- At each end of its stroke, a slide's aluminium carriage runs against a shock absorber. This part is the carriage's contact point and sets the end position.
- Datum: z = 0 on the carriage's end face, z toward the absorber.
- Carriage: a reamed hole of 5 mm, 6 mm deep, square to the face.
- Absorber, on the same axis: a steel rod of 3 mm with a 2.4 mm flat tip is pushed in 10 mm. Then the body's nose, 8.8 mm across, must be met at z = 2.
- Motion: 3.6 kg arriving at up to 0.5 m/s, every stroke.
- Force: up to 600 N along the axis.
- The end position must not drift with wear.
- Two in each slide, 1000 a year.

The rod's tip puts up to 600 N on a 2.4 mm circle, 133 MPa, and strikes at every stroke. Bare aluminium would wear there and the end position would drift. I therefore use O1 tool steel, turned soft, hardened through to 56 HRC, and ground on the shank and striking face.

The head is 9 mm across, with a flat of 8.4 mm that meets nearly all of the 8.8 mm nose, and 2 mm thick, which puts the contact at z = 2. It rests on the carriage's face, so the blow goes into the face and not into the press fit.

The shank only has to hold the part in place. It is 5.03 mm in a 5 mm hole, a 0.03 mm press. At 5.5 mm long it stops 0.5 mm short of the hole's end, so the head always seats. A relief 4.4 mm across and 1.3 mm long under the head lets the grinding wheel run out.

The part in FreeCAD (millimetres):

```python
"""Striker. The head stands on z = 0, over a relief for grinding the shank."""

import FreeCAD as App
import Part
from FreeCAD import Vector

BREAK = 0.3  # broken edges and lead-ins
STRIKER_D, STRIKER_T, STRIKER_SHANK, STRIKER_L, STRIKER_PRESS = 9, 2, 5, 5.5, 0.03
STRIKER_NECK_D = 4.4
STRIKER_NECK_L = 1.3

shank = STRIKER_SHANK + STRIKER_PRESS
striker = Part.makeCylinder(STRIKER_D / 2, STRIKER_T).multiFuse([
    Part.makeCylinder(STRIKER_NECK_D / 2, STRIKER_NECK_L, Vector(0, 0, -STRIKER_NECK_L)),
    Part.makeCylinder(shank / 2, STRIKER_L - STRIKER_NECK_L, Vector(0, 0, -STRIKER_L)),
]).removeSplitter()
rims = [
    e for e in striker.Edges
    if e.CenterOfMass.z < -STRIKER_L + 0.01 or e.CenterOfMass.z > STRIKER_T - 0.01
]
striker = striker.makeChamfer(BREAK, rims)

result = striker
Part.show(result)
```
